Air and signal lines leave a robot's wrist in a black corrugated conduit that arches over to the gripper. Its upper end needs a firm hold beside the wrist motor. Datum: the upright seat on the wrist housing and the height of its screws.

- Seat: two M8 threads, level, 30 mm apart.
- Conduit socket: rests on a level surface 305 mm above the screws, with its axis 32 mm inward from the seat. Seen from outside, facing the seat, the axis lies between the screws, 20 mm from the right one and 10 from the left.
- The socket has a Ø29.6 spigot pointing down and two M5 screws, 44 mm apart, parallel to the seat. The conduit leaves it 40 mm above the level surface.
- The motor's side stands 59 mm inward from the seat, and its top is 280 mm above the screws.
- The conduit pulls with up to 50 N in any direction as the tool turns.
- 300 a year.

A tall, lightly loaded support with one level surface is a job for bent sheet: S235, laser-cut, 4 mm thick, one bend.

The soft direction is across the sheet. There 50 N at the socket's mouth, 345 mm above the screws, makes 17 N m. At the screws the two 9 mm holes leave 46 mm of a strip 64 mm wide and 4 thick, and that is about 140 MPa, under the steel's 235. The 64 mm also covers the M5 holes at ±22 mm and leaves 7.5 mm beside the outer M8 hole.

The upright is 322 mm long, which leaves 17 mm below the screw centres. The top leg reaches 58 mm, enough to go round the Ø30 hole. It ends 5 mm short of the motor's side, so the motor can be lifted out past it. Both 9 mm holes are off centre, as the conduit's axis does not fall midway between the screws. The M5 screws go through 5.5 mm holes to nuts, because 4 mm of sheet is little thread for a joint that is always being tugged.

CAD program (OpenSCAD, mm):

```openscad
/*
Conduit bracket, drawn upside down: the socket rests on z = 0, and Z runs down to the M8 holes at z = 305.

X runs outward, away from the motor; the face at x = -4 lies on the seat, and the conduit's axis is at y = 0.
*/

$fn = 96;
eps = 0.01;

CLEAR = [[3, 3.4], [4, 4.5], [5, 5.5], [6, 6.6], [8, 9], [10, 11], [12, 13.5], [16, 17.5], [20, 22]];
HORN_SEAT = 124;
BRACKET_HOLES = [[285, -5], [315, -5]];
CONDUIT_AT = [305, 92, 300];
CONDUIT_HOLES = [[-22, 0], [22, 0]];

BRACKET_REACH = HORN_SEAT + 4 - CONDUIT_AT[1];

leg = 58;
drop = CONDUIT_AT[2] + 22;
wide = 64;
t = 4;
r = 4;
// x, y, diameter
leg_holes = concat(
    [[-BRACKET_REACH, 0, 30]],
    [for (h = CONDUIT_HOLES) [-BRACKET_REACH, h[0], lookup(5, CLEAR)]]
);
// z, y, diameter
drop_holes = [for (h = BRACKET_HOLES) [CONDUIT_AT[2] - h[1], h[0] - CONDUIT_AT[0], lookup(8, CLEAR)]];


module rod(d, z0, z1, x = 0, y = 0) {
    translate([x, y, z0]) cylinder(d = d, h = z1 - z0);
}

// Points of the bend, about the centre shared by its inner and outer radius
function bend(radius, angles) =
    [for (a = angles) [-(r + t) + radius * cos(a), r + t + radius * sin(a)]];

module side() {
    step = 360 / $fn;
    polygon(concat(
        [[-leg, 0]],
        bend(r + t, [-90 : step : 0]),
        [[0, drop], [-t, drop]],
        bend(r, [0 : -step : -90]),
        [[-leg, t]]
    ));
}

difference() {
    rotate([90, 0, 0])
        linear_extrude(height = wide, center = true)
            side();

    for (h = leg_holes)
        rod(h[2], -eps, t + eps, h[0], h[1]);

    for (h = drop_holes)
        rotate([90, 0, 90])
            rod(h[2], -t - eps, eps, h[1], h[0]);
}
```
